A desk robot's neck and head tilt as one, from -20° to 45° about a cross axis, and this piece closes the neck behind its drive. From that axis (x forward, z up) the drive's case is 20 mm deep and 23 mm wide, from z = -9.5 to 24.5, with 16 mm discs turning at both sides, 29 mm over their faces; three 1.1 mm wires come up behind the neck to its upward-facing socket at x = -6.75, y = -7.1, z = 17.5. The front half, 27.4 mm wide, meets it at x = -4 with M2 inserts at y = ±7, z = 29.5; the head's pad lies at x = -14.5 with M2 inserts at y = ±4, z = 38 and passes on a 15 N side knock at z = 50, taken ahead of x = -4; the head's floor closes round the neck near z = 26 with 0.15 mm of play; fixed lugs stand at y = ±14.6 over a hollow of 14.5 mm radius; 40 a year, indoors.

The piece boxes in a drive and carries the head. It is PA12, powder-printed with the seam down.

The drive slides in from the seam, so its pocket has 0.4 mm of play at the case's back face and a flared mouth. The sides are cut away round the discs. The foot is rounded to turn in the hollow below, and the 27.4 mm width leaves 0.9 mm to each lug.

Two screws join the halves above the drive, where the post is solid. Their heads sit deep, with 2 mm of nylon under them, so short M2 screws reach the inserts.

A tab 14 mm wide and 2 mm thick stands up to meet the head's pad. The knock bends it edgewise, most at the screw holes: 15 N x 12 mm over 45 mm³ gives 4 MPa. The knock lands ahead of the tab and twists it too, until the head's floor meets the neck: 0.15 mm at 20 mm from the tab is 0.4°. That moves the tab's edges 0.05 mm over the 4 mm below the screws: 1.5 x 1700 MPa x 2 mm x 0.05 mm / (4 mm)² is 16 MPa. Together they make 20 MPa, under half of what the nylon bears.

A slot 5 mm wide and 12 mm high lets the lead in from behind. A shallow band runs round this half of the neck.

The part in CadQuery (millimetres):

```python
"""Neck back."""

import cadquery as cq

GAP = 0.8
PLAY = 0.15
FLOAT = 0.4  # play at the back face of a servo that slides sideways into a sintered slot
CORE_Y = 13.7
FACE = 14.5
HEAD_SEAM = -4
NECK_DEPTH, NECK_CORNER, NECK_FOOT, NECK_TOP, NECK_BAND = 14.5, 7.5, 12.5, 34, (7, 8)
LINE = 0.4
SERVO_W = 20
SERVO_T = 23
HORN_D = 16
SERVO = (9.5, 24.5, 6)
M2_CLEAR = 2.2
HEAD_BORE = 3.4
SHELL_GRIP = 2

HORN_SLOT = HORN_D / 2 + GAP  # half the opening that a horn turns in
NECK_HALF_SCREWS = [(y, 29.5) for y in (-7, 7)]
NAPE_SCREWS = [(y, 38) for y in (-4, 4)]


def block(x, y, z):
    """A box between two x, two y and two z."""
    return cq.Workplane("XY", origin=(x[0], y[0], z[0])).box(x[1] - x[0], y[1] - y[0], z[1] - z[0], centered=False)


def neck_plan(start, end, play=0):
    """The neck's rounded outline, extruded between two z."""
    return (
        cq.Workplane("XY", origin=(0, 0, start))
        .rect(2 * (NECK_DEPTH + play), 2 * (CORE_Y + play))
        .extrude(end - start)
        .edges("|Z")
        .fillet(NECK_CORNER + play)
    )


def neck_skin():
    foot = [(NECK_DEPTH + 1, NECK_TOP), (NECK_DEPTH + 1, 14), (NECK_FOOT - 1, -NECK_FOOT)]
    side = (
        cq.Workplane("XZ")
        .polyline(foot + [(-x, z) for x, z in reversed(foot)])
        .close()
        .extrude(20, both=True)
        .edges("|Y and <Z")
        .fillet(11)
    )
    return neck_plan(-NECK_FOOT - 1, NECK_TOP).intersect(side)


def servo_room(back, face, low, high):
    """A servo's pocket, and the openings that its horn and idler turn in."""
    side = SERVO_W / 2 + PLAY
    return (
        block((-side, side), (back, face), (low, high))
        .edges("|Y and <Z")
        .fillet(SERVO[2] + PLAY)
        .edges("|Y and >Z")
        .fillet(1)
        .union(cq.Workplane("XZ").circle(HORN_SLOT).extrude(FACE, both=True))
    )


def lead_in(back, face, low, high):
    """The flared mouth of the servo's pocket at the seam."""
    return (
        cq.Workplane("YZ", origin=(HEAD_SEAM - 0.5, (back + face) / 2, (low + high) / 2))
        .rect(face - back, high - low)
        .workplane(offset=0.5)
        .rect(face - back + 1, high - low + 1)
        .loft(ruled=True)
    )


def neck_post():
    nose, tail_end = SERVO[:2]
    mouth = (-SERVO_T / 2 - FLOAT, SERVO_T / 2, -nose - PLAY, tail_end + PLAY)
    return (
        neck_skin()
        .intersect(block((-30, HEAD_SEAM), (-200, 200), (-200, 200)))
        .cut(servo_room(*mouth))
        .cut(lead_in(*mouth))
        .cut(block((HEAD_SEAM - 1, 0), (-FACE, FACE), (-HORN_SLOT, HORN_SLOT)))
        .cut(block((-NECK_DEPTH - 1, -9), (-8.5, -3.5), (13, 25)))  # way of the lead, up the nape
    )


tab = (
    block((-NECK_DEPTH, SHELL_GRIP - NECK_DEPTH), (-7, 7), (NECK_TOP, 41.5))
    .edges("|X and >Z")
    .fillet(2)
)
band = neck_plan(*NECK_BAND, play=1).cut(neck_plan(*NECK_BAND, play=-LINE))
nape = cq.Workplane(cq.Plane(origin=(-NECK_DEPTH, 0, 0), xDir=(0, -1, 0), normal=(-1, 0, 0)))

result = (
    neck_post()
    .union(tab)
    .cut(band)
    .copyWorkplane(nape)
    .pushPoints(NECK_HALF_SCREWS)
    .cboreHole(M2_CLEAR, HEAD_BORE, NECK_DEPTH + HEAD_SEAM - SHELL_GRIP)
    .copyWorkplane(nape)
    .pushPoints(NAPE_SCREWS)
    .hole(M2_CLEAR)
)
```
